Through the middle of a robot joint run two 3 mm power leads and a 2.5 mm data pair, fitted with their contacts already crimped on, and they must be kept off a hollow motor shaft that spins round them at 2,000 rpm. Measured from the guide's own output end, which lies flush with the mouth of its bore and 4 mm inside the joint's output face, the guide is held in a 13.05 mm bore over the first 14 mm, passes the shaft's 14 mm bore, and turns in a 13.06 mm bush from 140.4 to 143.4 mm. Beyond the bush it carries a magnet ring for the output encoder, which has a 12.79 mm push-on bore 7.1 mm long and must start at 143.9 mm to keep its gap to the sensor; we need 10 a year.

Since the leads go through with their contacts on, the bore should be as wide as the shaft allows. A drawn stainless tube of 13 mm with a 0.7 mm wall gives 11.6 mm inside and still runs 0.5 mm clear of the shaft all round. It won't rust where it turns in the bush.

The tube is bought with its outside ground to 13 h8 (12.973 to 13 mm), and is sawn to 151 mm. Ordinary drawn tube may be 0.1 mm over size, and then wouldn't enter the bonded bore or the bush.

Left as sawn, both ends would have sharp inner edges, on which the power leads would rub through as the joint turns. So the bore's edge at each end has a 0.3 mm radius, which leaves a flat rim of 0.4 mm at the output end and 0.3 mm at the far end.

Apart from that, only the far end is worked. It is ground to 12.8 mm over the last 7.1 mm, which gives the ring a light press fit and leaves a wall of 0.6 mm. The step at 143.9 mm is the ring's stop, but it sets the magnet's gap only if the tube is glued in at the right depth, and the bore that holds it is open at both ends. So a flat block is held against that bore's mouth at the output end, and the tube is kept pushed against it until the glue has set. The ring can be drawn off again to free the parts behind it.

The model, in CadQuery:

```python
"""Large cable sleeve. The shoulder of its ground end sets the output ring's gap."""

import cadquery as cq

BEARINGS = {"6805": (25, 28.8, 37, 7)}  # bore, inner ring, outside, width
LARGE = dict(reducer=52, stack=48, bearing="6805", brake_l=22)
WEB_Z = 4
SLEEVE_D, SLEEVE_WALL, SLEEVE_OVER, RING_SEAT = 13, 0.7, 10, 12.8  # its bore passes an XT30 plug, and Mega-Fit contacts before they go into their housing
BORE_EDGE = 0.3  # radius at each end of the bore, where the leads rub
RING_GAP = 1.3
BOARD_T = 1.6
SPACER_L = 6

width = BEARINGS[LARGE["bearing"]][3]
stator_z = LARGE["reducer"] + 4
bearing_z = stator_z + LARGE["stack"] + 4
brake_z = bearing_z + width + 2
board_z = brake_z + LARGE["brake_l"] + SPACER_L

bore, seat, end = SLEEVE_D / 2 - SLEEVE_WALL, board_z + BOARD_T + RING_GAP - WEB_Z, board_z + SLEEVE_OVER - WEB_Z

result = (
    cq.Workplane("XY")
    .circle(SLEEVE_D / 2)
    .extrude(seat)
    .faces(">Z")
    .workplane()
    .circle(RING_SEAT / 2)
    .extrude(end - seat)
    .faces(">Z")
    .workplane()
    .hole(2 * bore)
    .edges(cq.selectors.RadiusNthSelector(0))
    .fillet(BORE_EDGE)
)
```
